A draw-out circuit breaker hangs in an open steel frame that slides into an old cubicle. This part is the frame's left front upright. Datum: the frame's outer left front corner, at the floor.

- Joins the bottom and top side members, angles 32 x 32 x 4, at heights 0 and 730, flush outside.
- Two 4 thick corner gussets, flush with the frame's side, butt against it 32 behind the front, at heights 32 to 120 and 610 to 698.
- A sill and a control panel lie 4 behind the front face. Each has a 6.6 hole 19 in from the side, at heights 28 and 607.
- No screw head may stand proud of the front or side face.
- One cable is tied to it at 62 and 508, another at 508 and 551.
- Lifted by two corners, the 189 kg unit puts 189 x 9.81 / 2 = 927 N on one.
- Indoors, 500 a year.

The post must close two corners of a side frame and also give the sill and panel a face to lie on. A rolled S235 angle, 32 x 4, has both faces and needs only sawing and drilling.

Its ends are mitred at 45°. The side leg is 730 long at the corner and 666 at its free edge, so it meets the side members in one plane and the gussets can be butted flush.

The sill and panel holes are countersunk to 13.5 from outside. An M6 countersunk head is 3.7 deep, so the 4 wall holds it completely.

Four 5 mm holes take the cable ties: one at 62, one at 551, and a pair at 508, where both cables are held. That pair leaves the weakest section, 240 − 2 x 5 x 4 = 200 mm². The lifting load gives a mean of 927 / 200 = 4.6 MPa there.

Zinc goes on after welding, because the welds would burn it off.

The model, in FreeCAD:

```python
"""Left front post. Its origin is the outer corner at mid height, 365 above the floor; x runs to the right, y to the back, z up."""

import FreeCAD as App
import Part
from FreeCAD import Vector

CLEAR = {3: 3.4, 4: 4.5, 5: 5.5, 6: 6.6, 8: 9, 10: 11, 12: 13.5}  # clearance holes
SUNK_M6 = 13.5  # countersink for ISO 10642
WIDTH = 580
HEIGHT = 730
LEG = 32
WALL = 4
TIE_BOLT_X = 271
SILL_BOLT_Z = 28
POST_TIES = (62, 508, 551)
PANEL_BOLT_Z = 607


def prism(points, direction):
    return Part.Face(Part.makePolygon(points + points[:1])).extrude(direction)


def drill(shape, d, *centres):
    """Holes along y through the leg of an angle, at (x, z)."""
    return shape.cut([Part.makeCylinder(d / 2, WALL, Vector(x, 0, z), Vector(0, 1, 0)) for x, z in centres])


def sunk_holes(shape, *centres):
    """For countersunk screws M6, through a leg of an angle from its outside."""
    shape = drill(shape, CLEAR[6], *centres)
    return shape.cut([
        Part.makeCone(SUNK_M6 / 2, SUNK_M6 / 2 - WALL, WALL, Vector(x, 0, z), Vector(0, 1, 0))
        for x, z in centres
    ])


def mitred_angle(length):
    corners = [(0, 0), (LEG, 0), (LEG, WALL), (WALL, WALL), (WALL, LEG), (0, LEG)]
    angle = prism([Vector(x, y, -length / 2) for x, y in corners], Vector(0, 0, length))
    mitres = prism([
        Vector(0, 0, -length / 2),
        Vector(0, LEG, LEG - length / 2),
        Vector(0, LEG, length / 2 - LEG),
        Vector(0, 0, length / 2),
    ], Vector(LEG, 0, 0))
    return angle.common(mitres)


post = mitred_angle(HEIGHT)
post = sunk_holes(post, *[(WIDTH / 2 - TIE_BOLT_X, z - HEIGHT / 2) for z in (SILL_BOLT_Z, PANEL_BOLT_Z)])
post = drill(post, 5, *[(12, z - HEIGHT / 2) for z in POST_TIES], (23, POST_TIES[1] - HEIGHT / 2))  # for cable ties

result = post
Part.show(result)
```
